- This upright joins the frame of a leg trainer to the sliding mast that carries its handlebar and screen. It leans 27° toward the patient.
- Datum: the centre of its top end, measured down its axis.
- Below, it is welded between two mild steel plates whose inner faces are 45 mm apart. Their top edges lie 204 mm down, and there is room to 310 mm.
- The mast is a 40 mm square tube that slides in from above. Two M6 screws from the nose side, 30 and 100 mm down, draw it against that wall.
- Two leads, 5.5 and 4 mm thick, leave on the nose side 255 mm down, through a grommet for a 20 mm hole.
- Load: a level 300 N pull toward the patient by one hand on the handlebar, 178 mm to the side of the column's axis, and 110 mm above the datum when the mast is at its highest.
- Indoors; 400 a year.

The neighbours nearly choose the section. It must fill 45 mm between the plates and let a 40 mm mast slide, so a 45 × 45 × 2 mm square tube fits both, with 41 mm inside. S235 welds to the plates without fuss.

Strength isn't the issue. The pull's share across the tube is 300 × cos 27° = 267 N, and over 314 mm that makes 84 N·m at the plates' top edge. With a section modulus of 4,500 mm³, its corners being rounded, that is 19 MPa. The hand pulls 178 mm off the axis, so the 136 N along the tube adds 24 N·m sideways, or 5 MPa at a corner, and the 267 N twists the tube with 48 N·m, or 6.5 MPa of shear. Together that is about 27 MPa, and S235 yields at 235 MPa.

I saw it 292 mm long, which leaves 88 mm between the plates for welding. The two 6.6 mm screw holes and the 20 mm outlet all go through the nose-side wall only, so one drilling jig does them in one setting. The outlet lies between the plates, below the section that bends most.

CAD program (build123d, mm):

```python
"""Column."""

from build123d import *

CLEAR = {3: 3.4, 4: 4.5, 5: 5.5, 6: 6.6, 8: 9, 10: 11}  # clearance holes
COLUMN_TUBE, COLUMN_LENGTH, COLUMN_OUTLET = (45, 45, 2), 292, (-255, 20)  # the cables leave by the outlet
MAST_HOLES = [-170 + 35 * k for k in range(5)]  # the mast is set 35 or 70 higher by them
MAST_SCREWS = MAST_HOLES[2::2]


def aim(origin, way, x_dir=None):
    """The place whose z points this way."""
    return Plane(origin=origin, x_dir=x_dir, z_dir=way).location


def prism(plane, face, start=-700, end=700):
    return Solid.extrude(plane.offset(start) * face, plane.z_dir * (end - start))


def rod(diameter, start, end, place=Location()):
    return Solid.make_cylinder(diameter / 2, end - start, Plane.XY.offset(start)).moved(place)


def drill(diameter, places, start=-1, end=300):
    """Holes through the piece in work, at (x, y) or along the z of places."""
    add([rod(diameter, start, end, p if isinstance(p, Location) else Pos(*p)) for p in places], mode=Mode.SUBTRACT)


def box_tube(width, height, wall, start, end, plane):
    with BuildSketch(mode=Mode.PRIVATE) as section:
        RectangleRounded(width, height, 2 * wall)
        RectangleRounded(width - 2 * wall, height - 2 * wall, wall, mode=Mode.SUBTRACT)
    return prism(plane, section.sketch.face(), start, end)


with BuildPart() as column:
    add(box_tube(*COLUMN_TUBE, -COLUMN_LENGTH, 0, Plane.XY))
    drill(CLEAR[6], [aim((0, 0, z), (-1, 0, 0)) for z in MAST_SCREWS], 0)
    drill(COLUMN_OUTLET[1], [aim((0, 0, COLUMN_OUTLET[0]), (-1, 0, 0))], 0)

result = column.part
```
